Design the moving seal of a hand valve for strong acids and ultrapure water up to 100 °C, in which no rubbing joint may touch the liquid. With heights from the housing's top face, the housing has a 41 mm chamber, a groove 1.2 mm wide and 2 mm deep on a 45 mm circle, and a flat seat at -10 mm of 17 mm bore and 21 mm outside; a clamp ring bears down at +2 mm on a band from 41 to 44 mm across, and outside that through an O-ring of 2 mm cord in a recess 1.5 mm deep and 49.3 mm across; inside 41 mm the ring's underside rises inward as a 28° cone to a 28.3 mm bore, to back the seal against the pressure; and a 28 mm stem, flat over its middle 15 mm and curved away outside that, has its foot at +4.5 mm when open, with an M8 hole 18 mm deep, and moves down 4.5 mm to first touch and 5.1 mm at most. It shuts with 600 N, sees 0.5 MPa from below when cold, about half of that when hot, and 1 MPa in a cold proof, and 5,000 are needed a year.

PTFE resists the liquids and bends without rubber behind it. It cannot be injection moulded, so the piece is turned from sintered rod.

Poppet, web, rim and stud are one piece, which leaves no joint in the liquid. The 22 mm poppet overlaps the 21 mm seat by 0.5 mm all round. A 15 mm waist matches the flat of the stem's foot and carries the thrust.

The web is 0.4 mm thick and spans 13 mm. It is cut as a dome: the hub is 2.5 mm above the rim when open and 2.6 mm below it at full travel, so the web is hardly lengthened. Bending still strains its skin, by an estimated 7%, so this is a wear part whose life must be tested.

The rim's tongue is 1.29 mm wide, squeezed 7% by the groove, and stays 0.3 mm off its floor. A 16 mm M8 stud lets the stem pull the poppet open. The poppet's back slopes outward, so that it drains.

The part in build123d (millimetres):

```python
"""Diaphragm."""

from math import radians, tan
from build123d import *

PLAY = 0.3
BASE_H = 11
BODY_H = 45
PORT_Z = 31
CHAMBER_D = 41
CHAMBER_OUT = 49
SEAT_H = 15
SEAT_D = 17
GROOVE_D = 45
GROOVE_H = 2
TONGUE_W = 1.29
RIM_T, WEB, WEB_SLOPE, CROWN_R, WEB_ROUND, ROOT_ROUND, HUB_H = 2, 0.4, 26, 6, 3, 0.8, 4.5
POPPET_D, POPPET_TIP, WAIST_D, WAIST_L, WAIST_FALL = 22, 2, 15, 3, 0.6
STUD_D = 8
STUD_PITCH = 1.25
STUD_L = 16
DRIVE_PITCH = 1.5
TURNS = 3
STROKE = TURNS * DRIVE_PITCH
RIM_Z = BASE_H + BODY_H
BODY_TOP = RIM_Z - PORT_Z
POPPET_FACE = SEAT_H + STROKE - BODY_TOP


def profile(*corners):
    """A sketch in the XZ plane through corners (x, z), or (x, z, radius) where one is rounded."""
    with BuildSketch(Plane.XZ) as sketch:
        Polygon(*[c[:2] for c in corners], align=None)
        for x, z, radius in (c for c in corners if len(c) == 3):
            fillet(sketch.vertices().sort_by_distance((x, z, 0))[0], radius)
    return sketch.sketch


def stud(d, pitch, start, end):
    """Corners of an outside thread: a relief at the shoulder and a chamfer at the tip."""
    depth = round(0.65 * pitch, 1)
    root, relief = d / 2 - depth, start + 1.5 * pitch
    return [(root, start), (root, relief), (d / 2, relief + depth), (d / 2, end - depth), (root, end)]


def diaphragm_corners():
    """The section from the poppet's tip to the stud: poppet, its waist, wet side of the web, rim, and dry side.
    The web leaves the waist level, and falls over a wide crown to the rim."""
    edge, inner, outer = CHAMBER_D / 2, (GROOVE_D - TONGUE_W) / 2, (GROOVE_D + TONGUE_W) / 2
    fall, under = tan(radians(WEB_SLOPE)), HUB_H - WEB
    dry = edge - (HUB_H - RIM_T) / fall
    wet, back = dry - WEB * tan(radians(WEB_SLOPE / 2)), under - ROOT_ROUND - WAIST_L
    tip = PLAY - GROOVE_H  # the tongue is squeezed 7% between its flanks and stays off the groove's floor
    return ([(0, POPPET_FACE - POPPET_TIP), (SEAT_D / 2 - 1, POPPET_FACE), (POPPET_D / 2, POPPET_FACE, PLAY)],
            [(POPPET_D / 2, back - WAIST_FALL), (WAIST_D / 2, back), (WAIST_D / 2, under, ROOT_ROUND)],
            [(wet, under, CROWN_R - WEB), (edge, under - fall * (edge - wet), ROOT_ROUND), (edge, 0), (inner, 0), (inner, tip, PLAY)],
            [(outer, tip, PLAY), (outer, 0), (CHAMBER_OUT / 2, 0)],
            [(CHAMBER_OUT / 2, RIM_T), (edge, RIM_T, WEB_ROUND), (dry, HUB_H, CROWN_R)])


poppet, waist, wet, rim, dry = diaphragm_corners()
top = HUB_H + STUD_L
with BuildPart() as diaphragm:
    revolve(profile(*poppet, *waist, *wet, *rim, *dry, *stud(STUD_D, STUD_PITCH, HUB_H, top), (0, top)))

result = diaphragm.part
```
